Please draw the part that closes the top of the robot's frame and ties neck, shoulders and lifting handle together. Zero is the neck axis; X is forward, Y left.

- Below: four 20 mm square posts at (±60, ±80), with M5 threads in their ends; three M4 servo posts at (-50, -38), (-50, 18) and (-30, -47).
- On top: the neck housing, with a 41.95 mm spigot 2.5 long and four M4 screws on a 56 mm circle at 45°; the screen's bracket, M4 at (84, ±60).
- The collar with its handle: M4 from above at (52, ±56), M5 from below at (-125, ±56).
- At each side a 4 mm shoulder plate, its inner face at Y ±90, hangs from this part by slots 16.3 wide and 4.4 high at X ±30.

Lifting the robot pulls the rear M5 pair up with 220 N in all. Indoors, 50 a year.

All the neighbours meet in one plane, so a flat 4 mm plate of 5052 aluminium serves. It is laser cut and needs no tooling for 50 a year. The neck's 42 mm register is bored on the mill, because it locates the head's bearings, and the M4 threads follow.

The body is 179 mm wide, so it slips between the shoulder plates with 0.5 mm to spare on each side. Two tabs a side, 16 mm wide, reach through the plates' slots and end flush with their outer faces. They set the plates' height and position before any screw is tight.

A tail 140 mm wide runs back to X -137 for the handle's screws. The 220 N pull acts 65 mm behind the rear posts, giving 14.3 N·m. There the plate is 168 mm wide net of its holes, with a modulus of 448 mm³, so the stress is 32 MPa. The tail needs no ribs.

The part in FreeCAD (millimetres):

```python
"""Top plate."""

import math
import FreeCAD as App
import Part
from FreeCAD import Vector

CLEAR = {3: 3.4, 4: 4.5, 5: 5.5}  # clearance holes by thread
NECK_REGISTER = 42
NECK_BLOCK = dict(pcd=56, turn=45)
POST = 20
POST_X = 60
POST_Y = 80
POSTS = [(x, y) for x in (-POST_X, POST_X) for y in (-POST_Y, POST_Y)]
POST_FACE = POST_Y + POST / 2
TOP_T = 4
TOP_X, TAIL_W, TAB_W, TOP_TABS = (-137, -72, 92), 140, 16, (-30, 30)  # the tail carries the handle; the shoulder plates hang on the tabs
SIDE_T = 4
PAN_POSTS = [(-50, -38), (-50, 18), (-30, -47)]
COLLAR_X = (-125, 52)
COLLAR_Y = 56
HANDLE_SCREWS, COLLAR_SCREWS = ([(x, y) for y in (-COLLAR_Y, COLLAR_Y)] for x in COLLAR_X)
SCREEN_FEET = [(84, y) for y in (-60, 60)]


def sin(degrees):
    return math.sin(math.radians(degrees))


def cos(degrees):
    return math.cos(math.radians(degrees))


def polar(radius, degrees):
    return radius * cos(degrees), radius * sin(degrees)


def ring_of(diameter, turns):
    return [polar(diameter / 2, turn) for turn in turns]


def square_of(pitch, turn=45):
    return ring_of(pitch, range(turn, 360, 90))


def block_holes(sizes):
    return square_of(sizes["pcd"], sizes["turn"])


def rods(places, diameter, start, end):
    """Cylinders square to the plate, for holes."""
    return [Part.makeCylinder(diameter / 2, end - start, Vector(x, y, start)) for x, y in places]


def slab(x_min, x_max, width):
    """A box as thick as the plate, centred across it."""
    return Part.makeBox(x_max - x_min, width, TOP_T, Vector(x_min, -width / 2, 0))


def round_corners(shape, radius):
    """Fillet all the upright edges."""
    return shape.makeFillet(radius, [e for e in shape.Edges if e.BoundBox.ZLength > TOP_T / 2])


tail, rear, front = TOP_X
plate = slab(rear, front, 2 * POST_FACE - 1).fuse(slab(tail, front, TAIL_W)).removeSplitter()
plate = round_corners(plate, 5)
tabs = [round_corners(slab(x - TAB_W / 2, x + TAB_W / 2, 2 * (POST_FACE + SIDE_T)), 1) for x in TOP_TABS]
plate = plate.fuse(tabs).removeSplitter()

holes = []
for diameter, places in ((CLEAR[5], POSTS + HANDLE_SCREWS), (CLEAR[4], PAN_POSTS), (NECK_REGISTER, [(0, 0)]), (4, block_holes(NECK_BLOCK) + COLLAR_SCREWS + SCREEN_FEET)):
    holes += rods(places, diameter, 0, TOP_T)

result = plate.cut(holes)
Part.show(result)
```
